Level arm that holds one front motor of a small quadcopter. Distances are from the craft's middle plane.

- Seat: a flat block top, 25 mm wide, reaching out to 24 mm. Pilots for 2.2 mm screws at 7 and 15.5 mm, in two rows 14 mm apart. The opposite arm starts at the middle plane too.
- Motor axis at 125.5 mm. M2 bolts 12 to 16 mm apart across the centre, on two diagonals; the shaft clip needs a 7 mm hole.
- Motor wires run along the arm, held by 2.5 mm cable ties.
- Outer end: no further than 155 mm.
- Thrust: 2.5 N upwards. A bad landing puts 17 N upwards on the tip; the arm may break then, and must be quick to swap.
- Dry air, 0 to 35 °C.
- 50 a year, plus spares.

Since this is the piece that may break, it is a plain flat bar: PLA, printed flat and solid, with strands running from root to motor. It is symmetric, so one part serves left and right.

- Section 25 x 4 mm. The weakest place is the outer screw row, with 19.8 mm of width left. Thrust gives 2.5 × 110 / 53 = 5 MPa there; the tip landing gives 17 × 124.5 / 53 = 40 MPa, against about 50 for PLA. At 3 mm thick it would be 71.
- The root stops 0.15 mm short of the middle plane, which leaves 0.3 mm between the two arms.
- The motor seat has a 7.5 mm hole with diagonal slots 2.3 mm wide, which take any bolt spacing in the range. Their inner corners are rounded to 2 mm.
- Two pairs of 5 x 2 mm slots, at 40 and 92 mm, hold the cable ties.
- The round tip ends at 140 mm.

CAD program (FreeCAD, mm):

```python
"""Front arm. One of two alike, whose roots face each other over the spine, a tube whose axis lies in the craft's middle plane, x = 0."""

import math

import FreeCAD as App
import Part
from FreeCAD import Vector

ARM_T = 4
ARM_TIP = 14.5  # beyond the motor's axis
ROOT_CHAMFER = 0.4
SCREW_ROWS = 14
FRONT_ARM_W = 25
FRONT_ROOT = 0.15  # play from the middle plane
FRONT_MOTOR = 125.5  # from the spine
FRONT_SCREWS = (7, 15.5)  # from the spine
TIE_STATIONS = (40, 92)  # from the spine
TIE_ROWS = 11.5
TIE_SLOT = (5, 2)  # for 2.5 mm cable ties
TIE_SLOT_R = 0.6
SHAFT_HOLE = 7.5
BOLT_SPAN = 16
BOLT_SLOT = 2.3  # still passes an M2 bolt when it prints narrow
BOLT_ANGLE = 45
SEAT_BLEND = 2  # where the slots run into the hole
SERVO_HOLE = 2.6


def hole_grid(stations, rows):
    """Two rows of holes along an arm."""
    return [Vector(x, y, 0) for x in stations for y in (-rows / 2, rows / 2)]


def motor_seat(motor):
    """The shaft hole and the crossed bolt slots, as one closed wire."""
    hole_r = SHAFT_HOLE / 2
    slot_r = BOLT_SLOT / 2

    # One side of a slot that runs along x from the hole's centre
    across = slot_r + SEAT_BLEND
    centre = Vector(math.sqrt((hole_r + SEAT_BLEND) ** 2 - across ** 2), across, 0)
    on_hole = centre * (hole_r / (hole_r + SEAT_BLEND))
    on_side = Vector(centre.x, slot_r, 0)
    on_blend = centre + ((on_hole + on_side) * 0.5 - centre).normalize() * SEAT_BLEND
    slot_end = Vector(BOLT_SPAN / 2, slot_r, 0)
    side = [on_hole, on_blend, on_side, slot_end]
    points = [Vector(p.x, -p.y, 0) for p in side]
    points += [Vector(BOLT_SPAN / 2 + slot_r, 0, 0)]
    points += side[::-1]

    axis = Vector(motor, 0, 0)
    slots = []
    for angle in (BOLT_ANGLE, 180 - BOLT_ANGLE, 180 + BOLT_ANGLE, 360 - BOLT_ANGLE):
        place = App.Placement(axis, App.Rotation(Vector(0, 0, 1), angle))
        slots.append([place.multVec(p) for p in points])

    hole_middles = [Vector(0, hole_r, 0), Vector(-hole_r, 0, 0), Vector(0, -hole_r, 0), Vector(hole_r, 0, 0)]
    edges = []
    for i, p in enumerate(slots):
        following = slots[(i + 1) % len(slots)]
        edges += [
            Part.Arc(p[0], p[1], p[2]).toShape(),
            Part.LineSegment(p[2], p[3]).toShape(),
            Part.Arc(p[3], p[4], p[5]).toShape(),
            Part.LineSegment(p[5], p[6]).toShape(),
            Part.Arc(p[6], p[7], p[8]).toShape(),
            Part.Arc(p[8], axis + hole_middles[i], following[0]).toShape(),
        ]
    return Part.Wire(edges)


def arm_outline(root, motor, width):
    """An arm along x, from its root to its round tip."""
    tip = motor + ARM_TIP
    sides = [
        Vector(tip - width / 2, width / 2, 0),
        Vector(root + ROOT_CHAMFER, width / 2, 0),
        Vector(root, width / 2 - ROOT_CHAMFER, 0),
        Vector(root, -width / 2 + ROOT_CHAMFER, 0),
        Vector(root + ROOT_CHAMFER, -width / 2, 0),
        Vector(tip - width / 2, -width / 2, 0),
    ]
    end = Part.Arc(sides[-1], Vector(tip, 0, 0), sides[0]).toShape()
    return Part.Wire(Part.makePolygon(sides).Edges + [end])


up = Vector(0, 0, ARM_T)
arm = Part.Face(arm_outline(FRONT_ROOT, FRONT_MOTOR, FRONT_ARM_W)).extrude(up)
arm = arm.cut(Part.Face(motor_seat(FRONT_MOTOR)).extrude(up))

for p in hole_grid(FRONT_SCREWS, SCREW_ROWS):
    arm = arm.cut(Part.makeCylinder(SERVO_HOLE / 2, ARM_T, p))

length, width = TIE_SLOT
tie_slot = Part.makeBox(length, width, ARM_T, Vector(-length / 2, -width / 2, 0))
corners = [e for e in tie_slot.Edges if e.BoundBox.ZLength > ARM_T / 2]
tie_slot = tie_slot.makeFillet(TIE_SLOT_R, corners)
for p in hole_grid(TIE_STATIONS, TIE_ROWS):
    arm = arm.cut(tie_slot.translated(p))

result = arm
Part.show(result)
```
